Behind each of an air shower's twelve aimable jets, a holder keeps an 80 mm hollow ball pressed forward onto its seat, and makes filtered air at 415 Pa go through the ball and not round it. From the back of the wall panel, along the jet's axis, the ball's centre is 42.1 mm deep and a sponge ring of 75 mm bore and 6 mm cord, which must push on the ball with some 70 N, is centred at 54 mm; the seat's dish comes through the panel's 126 mm hole and is still 94 mm wide at 18 mm depth. Three M4 studs stand out of the panel on a 144 mm circle, filter bolts end 89 mm behind it, the ball's rear must stay open to the air, and 4800 holders are needed a year.

This is a deep round cup with a flange and a hole in its floor. At 4800 a year it pays for press tools, so I draw it from 0.76 mm stainless steel, which keeps the filtered air clean. The blank is about 205 mm across and the cup 86 mm inside, a ratio of 2.4. One draw of stainless steel manages about 2, so there are two.

The wall tapers from 126 to 86 mm, because a straight 86 mm cup would hit the 94 mm dish. At the ball's centre it leaves a gap of 3 mm, half the sponge ring's cord, so the ring can't slip forward out of its corner.

That corner is 0.8 mm tight on the ring at wall and floor, which keeps it pressed on the ball. The floor has a 77 mm hole: the ball's rear looks through it with 1 mm to spare.

The flange, 160 mm across, lies on the panel. Three 4.5 mm holes take the studs. The cup is 57 mm deep, well short of the filter bolts.

The model, in CadQuery:

```python
"""Nozzle retainer. The sponge ring is bonded into its corner, behind a throat of half the cord, and presses the ball with some 70 N; 25 N at the spout aim the nozzle.
z = 0 is the front of the wall panel, 1.21 mm ahead of the back on which the flange lies; the jet blows toward +z."""

from math import acos, sin, sqrt, tan
import cadquery as cq

THIN = 0.76
SHEET = 1.21
CLEAR = {3: 3.4, 4: 4.5, 5: 5.5, 6: 6.6, 8: 9}  # ISO 273 clearance holes
NOZZLE_FLANGE = 160
NOZZLE_HOLE = 126
NOZZLE_PCD = 144
BALL_R = 40
DISH_DEPTH = 20
SEAT_R = 33.5
SEAT_RING_T = 1.5
LINER_BORE, LINER_CORD, LINER_SQUEEZE, RETAINER_BORE = 75, 6, 0.8, 77
LINER_R = (LINER_BORE + LINER_CORD) / 2
BALL_DEPTH = DISH_DEPTH + SEAT_RING_T + sqrt(BALL_R**2 - SEAT_R**2)
LINER_DEPTH = BALL_DEPTH + sqrt((BALL_R + LINER_CORD / 2 - LINER_SQUEEZE) ** 2 - LINER_R**2)
Z = cq.Vector(0, 0, 1)


def outline(*points):
    """A closed section through points (u, v), from a sharp first one; (u, v, r) rounds that corner."""
    spots = [cq.Vector(*p[:2]) for p in points]
    section = cq.Workplane("XZ").moveTo(*points[0])
    for k in range(1, len(points)):
        spot, point = spots[k], points[k]
        if len(point) == 2:
            section = section.lineTo(*point)
            continue
        back = (spots[k - 1] - spot).normalized()
        ahead = (spots[(k + 1) % len(spots)] - spot).normalized()
        half = acos(back.dot(ahead)) / 2
        reach, bulge = point[2] / tan(half), point[2] / sin(half) - point[2]
        start, end = spot + back * reach, spot + ahead * reach
        middle = spot + (back + ahead).normalized() * bulge
        section = section.lineTo(start.x, start.y).threePointArc((middle.x, middle.y), (end.x, end.y))
    return section.close()


def folded(t, *points):
    """The section of sheet t that lies to the left of the line through points; a bend's inner radius is its point's third number."""
    spots = [cq.Vector(*p[:2]) for p in points]
    ways = [(b - a).normalized() for a, b in zip(spots, spots[1:])]
    near, far = [], []
    for k, (spot, point) in enumerate(zip(spots, points)):
        before, after = ways[max(k - 1, 0)], ways[min(k, len(ways) - 1)]
        other = spot + Z.cross(before + after) * (t / (1 + before.dot(after)))
        if k in (0, len(ways)):
            radii = ((), ())
        else:
            r = point[2]
            radii = ((r + t,), (r,)) if before.cross(after).z > 0 else ((r,), (r + t,))
        near.append((spot.x, spot.y, *radii[0]))
        far.append((other.x, other.y, *radii[1]))
    return outline(*near, *far[::-1])


floor, wall = -LINER_DEPTH - LINER_CORD / 2 + LINER_SQUEEZE, LINER_R + LINER_CORD / 2 - LINER_SQUEEZE
cup = folded(
    THIN,
    (NOZZLE_FLANGE / 2, -SHEET),
    (NOZZLE_HOLE / 2, -SHEET, 3),
    (BALL_R + LINER_CORD / 2, -BALL_DEPTH, 5),
    (wall, floor, 2),
    (RETAINER_BORE / 2, floor),
).revolve(360, (0, 0, 0), (0, 1, 0))

bolts = cq.Workplane("XY").polarArray(NOZZLE_PCD / 2, 90, 360, 3).circle(CLEAR[4] / 2).extrude(8, both=True)

result = cup.cut(bolts)
```
